We need a place for the disinfectant in a ward robot's skirt, so that spills and leaks never reach the electronics around it. Five a year.

Heights count from the deck, distances outward from the robot's axis.
- Bottle: 500 ml, 74 mm across, 150 tall, axis 158 out. Staff lift it out by hand through a window in the skirt, ±13.5° wide and open up to 208 high.
- Skirt: 1 mm sheet, outside radius 231.6 at the deck and 186.0 at 300 high.
- Pump: 76 x 38 x 36, ports 8 more; two 4.2 mm thread-forming screws 88 apart. Its 4 mm hose and its lead leave upward.
- Deck: edge 229 out; M4 threads 63 to each side, 158 out. Seen from outside, screw heads 7 across and 4 high stand 30 and 2 to the right, 204 and 207 out.
- A frame post's corner comes 107 out near the centreline.

The bay has to be watertight below, open in front and full of odd features, at five a year. I print it in PA12 as one piece, so there are no joints to leak, and seal the porous nylon with paint.

It is a box 110 mm wide with 2 mm walls, thinned to 1.2 at the rounded back corners, its back 117 mm out to clear the post. Its front follows the skirt's cone with 1 mm of air. The floor is a tray whose front sill stands 55 mm above the deck. That sill is the lowest way out, so an overflow leaves at the front. A sill of 28 mm would be easier to lift the bottle over, but would hold back only about 135 ml beside the bottle's ring, against a full bottle's 500. Lifted over the 55 mm, the bottle's top reaches 205 mm, still under the window's 208. A cracked bottle empties only until it stands level with the tray, and the two together take about 510 ml, just enough. Beside a sound bottle there is room for only about 300 ml, which a loose hose at the pump could overfill. So a leak sensor on the tray's floor must stop the pump. I ask the wiring's designer for one at most 12 mm wide, as the floor beside the ring narrows to 13.5; its lead leaves with the pump's. What still runs over can drip on the base deck below; to be tested. The model still lacks the sensor.

The relief under the floor is a closed pocket over the two screw heads, from 4 mm left to 37 right and from 198 to 213 out. Open at the front and sides, it would end the front wall 0.2 mm short of the deck's edge, and an overflow could run back into the skirt. So the front wall reaches down to the deck, 0.6 mm past its edge, and is bedded on a bead of silicone.

A ring that rises to 36 mm above the deck holds the bottle with 1 mm of play. The pump hangs on the back wall above it, where two pillars behind the wall give its screws 10 mm of depth. Hose and lead leave through 9 mm holes in the roof. Under the front, the floor is relieved by 5.5 mm over the screw heads, and two outside feet take the M4 screws.

CAD program (OpenSCAD, mm):

```openscad
// Bottle bay. A niche that keeps spills and leaks from the electronics; its floor is a tray, whose front is the window's sill.
//
// z counts from the ground, with the deck's top at 404. The robot's axis is at x = y = 0, and outward is -y.

$fn = 96;
eps = 0.01;

BASE_R = 245;
PANEL_T = 1;
SKIRT_R = [233, 155];  // at the hem and at the top
SKIRT_Z = [395, 908];
SKIRT_LEAN = atan2(SKIRT_R[0] - SKIRT_R[1], SKIRT_Z[1] - SKIRT_Z[0]);
PILOT = 3.3;  // hole for a 4.2 mm thread-forming screw
DECK_T = 4;
SKIRT_DECK_Z = 400;
UNIT_FOOT = 4;
BOTTLE = [74, 150];
BOTTLE_R = 158;
BOTTLE_CUP = 36;
PUMP = [76, 38, 36];
PUMP_Z = 636;
BAY_BACK = 117;
BAY_HALF = 55;
BAY_WALL = 2;
BAY_TOP = 662;
BAY_WINDOW_Z = [459, 612];  // behind this sill the tray and a cracked bottle hold all of its 500 ml
BAY_OUTLETS = [[-PUMP[0] / 4, -178], [PUMP[0] / 4, -138]];  // in its roof, for the hose and the pump's lead

function both(half) = [-half, half];
function skirt_r(z) = SKIRT_R[0] - (z - SKIRT_Z[0]) * tan(SKIRT_LEAN);

BAY_FEET = [for (x = both(BAY_HALF + 8)) [x, -BOTTLE_R]];
PUMP_SCREWS = both(PUMP[0] / 2 + 6);

floor = SKIRT_DECK_Z + DECK_T;
inside = BAY_HALF - BAY_WALL;
back = -BAY_BACK - BAY_WALL;
step = -BOTTLE_R - BOTTLE[0] / 2 - 2;
gap = PANEL_T + 1;

// A box between three pairs of coordinates, with its upright edges rounded.
module slab(x, y, z, r = 0) {
    translate([min(x), min(y), min(z)])
        linear_extrude(max(z) - min(z))
            offset(r = r) offset(delta = -r)
                square([max(x) - min(x), max(y) - min(y)]);
}

// An upright cylinder over span.
module rod(d, span, centre = [0, 0]) {
    translate([centre[0], centre[1], min(span)])
        cylinder(d = d, h = max(span) - min(span));
}

// The space within the skirt, less a gap.
module cone(gap, top) {
    translate([0, 0, floor])
        cylinder(r1 = skirt_r(floor) - gap, r2 = skirt_r(top) - gap, h = top - floor, $fn = 720);
}

module tray() {
    intersection() {
        rotate([90, 0, 90])
            linear_extrude(2 * inside, center = true)
                polygon([
                    [back, floor + UNIT_FOOT],
                    [step + 1, floor + UNIT_FOOT],
                    [step + 1, floor + 8],
                    [-BASE_R, floor + 8],
                    [-BASE_R, BAY_WINDOW_Z[0] + eps],
                    [back, BAY_WINDOW_Z[0] + eps]
                ]);
        cone(gap + BAY_WALL, BAY_TOP);
    }
}

module shell() {
    difference() {
        intersection() {
            slab(both(BAY_HALF), [-BAY_BACK, -BASE_R], [floor, BAY_TOP], 4);
            cone(gap, BAY_TOP);
        }
        slab(both(inside), [back, -BASE_R], [BAY_WINDOW_Z[0], BAY_TOP - BAY_WALL]);
        tray();
        // over the heads of a bracket's screws, and closed all round against an overflow
        slab([-4, 37], [step - 1, step - 16], [floor - eps, floor + 5.5]);
    }
}

// The bottle's seat, with a lead-in chamfer at its mouth.
module bottle_seat(lead = 0.8) {
    d = BOTTLE[0] + 1;
    rim = floor + BOTTLE_CUP;
    rod(d, [floor + UNIT_FOOT, rim + eps], [0, -BOTTLE_R]);
    translate([0, -BOTTLE_R, rim - lead])
        cylinder(r1 = d / 2, r2 = d / 2 + lead + eps, h = lead + eps);
}

module pump_place() {
    translate([0, back, PUMP_Z]) rotate([90, 0, 0]) children();
}

difference() {
    union() {
        shell();
        rod(BOTTLE[0] + 5, [floor + 1, floor + BOTTLE_CUP], [0, -BOTTLE_R]);
        for (c = BAY_FEET)
            slab([sign(c[0]) * (inside + 1), c[0] + sign(c[0]) * 7],
                 [c[1] - 8, c[1] + 8], [floor, floor + UNIT_FOOT]);
        pump_place()
            for (x = PUMP_SCREWS) rod(10, [-BAY_WALL / 2, -12], [x, 0]);
    }
    bottle_seat();
    for (c = BAY_FEET) rod(4.5, [floor - eps, floor + UNIT_FOOT + eps], c);
    pump_place()
        for (x = PUMP_SCREWS) rod(PILOT, [eps, -10], [x, 0]);
    for (c = BAY_OUTLETS) rod(9, [BAY_TOP - BAY_WALL - eps, BAY_TOP + eps], c);
}
```
